Carries cameras and antennas above a field robot. Datum: the beam's underside and the line through its two posts.

- Posts: aluminium tube, 50 x 70 mm, joined below at ±427 across. Cables come up inside them.
- A folded cap covers the beam. Inside it reaches 454 either side, 148 forward and 38 back, with its front corners cut off at 45 degrees by about 50 mm. Its ceiling is 70 up. It needs support, and fixing points for M5 at the back, at 0 and ±330 across, 32 up.
- Depth camera: looks forward through the front, face 99 x 25, centred 39 up. Two M5 screws from below, at ±35 across and 122 forward.
- Load: about 3 kg with the cap, on rough ground.
- Rain and spray.
- 30 a year.

With 804 mm between posts and only 3 kg to carry, stiffness against shaking matters more than strength. A channel of 3 mm 5052, laser cut and folded, gives it, and welds to the aluminium posts. It is open at the top, so camera and cables go in before the cap.

The base is 905 mm long with its front corners cut like the cap's. The front flange is 70 high and supports the cap's ceiling. The rear flange is 3 mm lower and lies against the cap's back, where three 6.4 mm holes take pressed M5 nuts. Elsewhere the cap stands at least 1.5 mm clear, for the scatter of folding and two coats of paint.

The camera looks through a 100 x 26 opening, 0.5 mm clear all round. Holes of 30 mm above the posts pass the cables.

The model, in FreeCAD:

```python
"""Bridge beam. The cap rests on its front flange, and is screwed to the rear one; elsewhere it stands clear, for the scatter of folding and two coats.
Drawn in the robot's axes: the beam's underside lies at z = 1425, the line through the posts at y = 650, and forward is -y."""

import math
import FreeCAD as App
import Part
from FreeCAD import Vector

SIDES = (1, -1)
CLEARANCE = {3: 3.4, 4: 4.5, 5: 5.5, 6: 6.6, 8: 9, 10: 11, 12: 13.5}
CLINCH_HOLE = {4: 5.4, 5: 6.4, 6: 8.7}
BRIDGE_X = 456
BRIDGE_Y = (500, 690)
BRIDGE_Z = (1425, 1497)
BRIDGE_CORNER = 50
POST_X = 427
POST_Y = 650
WINDOW = (98, 24)
WINDOW_Z = 1464
CAP_SCREWS_X = (-330, 0, 330)
UNIT_SCREW = 35
X, Y, Z = Vector(1, 0, 0), Vector(0, 1, 0), Vector(0, 0, 1)


def outline(corners):
    """A face through corners (x, y, z); a fourth number rounds that corner."""
    points, path = [Vector(*c[:3]) for c in corners], []
    for k, (p, c) in enumerate(zip(points, corners)):
        back, on = [(q - p).normalize() for q in (points[k - 1], points[(k + 1) % len(points)])]
        r, half = c[3] if len(c) > 3 else 0, back.getAngle(on) / 2
        path.append((p + back * (r / math.tan(half)), p + (back + on).normalize() * (r / math.sin(half) - r), p + on * (r / math.tan(half))) if r else (p,))
    edges = []
    for corner, following in zip(path, path[1:] + path[:1]):
        if len(corner) == 3:
            edges.append(Part.Arc(*corner).toShape())
        edges.append(Part.LineSegment(corner[-1], following[0]).toShape())
    return Part.Face(Part.Wire(edges))


def symmetric(half):
    return [*half, *[(-x, y) for x, y in reversed(half)]]


def holes(spots, way, d, depth):
    return [Part.makeCylinder(d / 2, depth, Vector(*spot), way) for spot in spots]


def span(us, vs):
    return [(us[0], vs[0]), (us[1], vs[0]), (us[1], vs[1]), (us[0], vs[1])]


def bridge_outline(inset):
    front, back, half, lean = BRIDGE_Y[0] + inset, BRIDGE_Y[1] - inset, BRIDGE_X - inset, inset * math.tan(math.pi / 8)
    return symmetric([(BRIDGE_X - BRIDGE_CORNER - lean, front), (half, BRIDGE_Y[0] + BRIDGE_CORNER + lean), (half, back)])


CAP_T, CAP_GAP, CAP_SCREW_Z, CAMERA_Y = 2, 1.5, BRIDGE_Z[0] + 32, BRIDGE_Y[0] + 28
CAMERA_SCREWS = [(s * UNIT_SCREW, CAMERA_Y, BRIDGE_Z[0]) for s in SIDES]

low, top, front, back = BRIDGE_Z[0], BRIDGE_Z[1] - CAP_T, BRIDGE_Y[0] + 4.5, BRIDGE_Y[1] - CAP_T
base = [(x, back if y > POST_Y else max(y, front)) for x, y in bridge_outline(CAP_T + CAP_GAP)]
t, r = 3, 3  # sheet thickness and inside bend radius

# Beside the flanges, the base ends where the bends begin
plate = outline([(x, y, low) for x, y in base]).extrude(Z * t)
plate = plate.common(Part.makeBox(2 * BRIDGE_X, back - front - 2 * (r + t), t, Vector(-BRIDGE_X, front + r + t, low)))

# Both flanges with their bends, and the base between them
channel = outline([
    (-390, front, top),
    (-390, front, low, r + t),
    (-390, back, low, r + t),
    (-390, back, top - 3),
    (-390, back - t, top - 3),
    (-390, back - t, low + t, r),
    (-390, front + t, low + t, r),
    (-390, front + t, top),
]).extrude(X * 780)
part = plate.fuse(channel).removeSplitter()

length, width = WINDOW[0] + 2, WINDOW[1] + 2
window = outline([(x, front, z, 3) for x, z in span((-length / 2, length / 2), (WINDOW_Z - width / 2, WINDOW_Z + width / 2))]).extrude(Y * t)

part = part.cut([
    window,
    *holes([(s * POST_X, POST_Y, low) for s in SIDES], Z, 30, 3),
    *holes(CAMERA_SCREWS, Z, CLEARANCE[5], 3),
    *holes([(x, back, CAP_SCREW_Z) for x in CAP_SCREWS_X], -Y, CLINCH_HOLE[5], 3),
])

result = part.removeSplitter()
Part.show(result)
```
